Design the lower stop of a hinged front window, 120 a year. It runs along the bottom of a hood opening and carries the window's bumpers, sensor and lock.

Datum: middle of the opening's lower edge, on the hood's outer face; y inward, z up.

- Opening 574 mm wide in 1.5 mm steel sheet, upright here.
- The shut window's bar has its rear face at y = 14.5, from z = 2 to 12. Bumpers 3 mm thick meet it at x = ±250, z = 7.
- Window ribs at x = ±279 to ±285 reach back to y = 22.
- A lock tongue, 6 mm wide, runs rearward at x = 0. Its round end, 22 mm across and centred at y = 41, hangs down to z = −10.
- The window opens outward and up, about an axis at y = 173, z = 324.
- The lock's plate seats behind the stop from x = −37 to 63, with its top at z = 19.
- The sensor has two M4 fixings at x = 179 and 201, z = 12.
- The locked window pulls outward with 185 N at x = 0.

The bar and its 3 mm bumpers put the stop's face at y = 17.5, while the only support is the hood's skin below the opening. A Z-section joins the two. Its lower flange lies against the skin, a shelf runs inward 4 mm below the opening's edge, and a lip rises to z = 19.

It is laser-cut and folded from 1.5 mm DC01, like the skin it is welded to. At 630 mm it runs 28 mm past each side of the opening, so the pull is spread beyond the opening's corners.

The lip has to let the window through. It ends at x = ±265, which is 14 mm short of the ribs. In the middle a 14 mm notch leaves 4 mm on each side of the tongue. That notch weakens the lip where the lock pulls, and the lock's plate bridges it. The tongue's end hangs 6 mm below the top of the shelf, but it rises as it swings out and clears the shelf by 4 mm.

Two 4 mm holes take pressed studs for the sensor.

The part in CadQuery (millimetres):

```python
"""Sill. Spans the opening and carries the window's pads, switch and lock. Its lip is cut away for the tongue and the ribs. Here z counts from the machine's floor, so the opening's lower edge is at z = 905"""

import cadquery as cq

STUD_HOLE = 4
SKIN = 1.5
WINDOW_W = 570
SILL = 905
WINDOW_SET = 5
SILL_TOP = 924
BUMPER = 3
CROSS_BAR_T = 8
SILL_STEP = WINDOW_SET + SKIN + CROSS_BAR_T + BUMPER
SILL_L, SILL_LIP_L = WINDOW_W + 60, WINDOW_W - 40
NOTCH_W = 14
SWITCH_X = 190
SWITCH_PITCH = 22


def span(size, middle=0):
    return middle - size / 2, middle + size / 2


def slab(w, h, r, z0, z1, at=(0, 0)):
    """A rectangle with round corners, extruded."""
    return (
        cq.Workplane("XY")
        .box(w, h, z1 - z0, centered=(True, True, False))
        .edges("|Z")
        .fillet(r)
        .translate((*at, z0))
    )


def bends(*points):
    """The long edges through these points of the section."""
    first, second = (cq.selectors.NearestToPointSelector((0, y, z)) for y, z in points)
    return first + second


step = SILL_STEP
shelf = SILL - 4
bottom = SILL - 28

# A section of square bends with an inside radius of one thickness
sill = (
    cq.Workplane("YZ", origin=(-SILL_L / 2, 0, 0))
    .polyline([
        (step, SILL_TOP),
        (step, shelf),
        (SKIN, shelf),
        (SKIN, bottom),
        (2 * SKIN, bottom),
        (2 * SKIN, shelf - SKIN),
        (step + SKIN, shelf - SKIN),
        (step + SKIN, SILL_TOP),
    ])
    .close()
    .extrude(SILL_L)
    .edges(bends((step, shelf), (2 * SKIN, shelf - SKIN)))
    .fillet(SKIN)
    .edges(bends((step + SKIN, shelf - SKIN), (SKIN, shelf)))
    .fillet(2 * SKIN)
)

for x, width in ((0, NOTCH_W), *((end, SILL_L - SILL_LIP_L) for end in span(SILL_L))):
    sill = sill.cut(slab(width, 4 * SKIN, 1, bottom, SILL_TOP, at=(x, step)))

switch_holes = (
    cq.Workplane("XZ", origin=(0, step, 0))
    .pushPoints([(x, SILL_TOP - 7) for x in span(SWITCH_PITCH, SWITCH_X)])
    .circle(STUD_HOLE / 2)
    .extrude(-SKIN)
)

result = sill.cut(switch_holes)
```
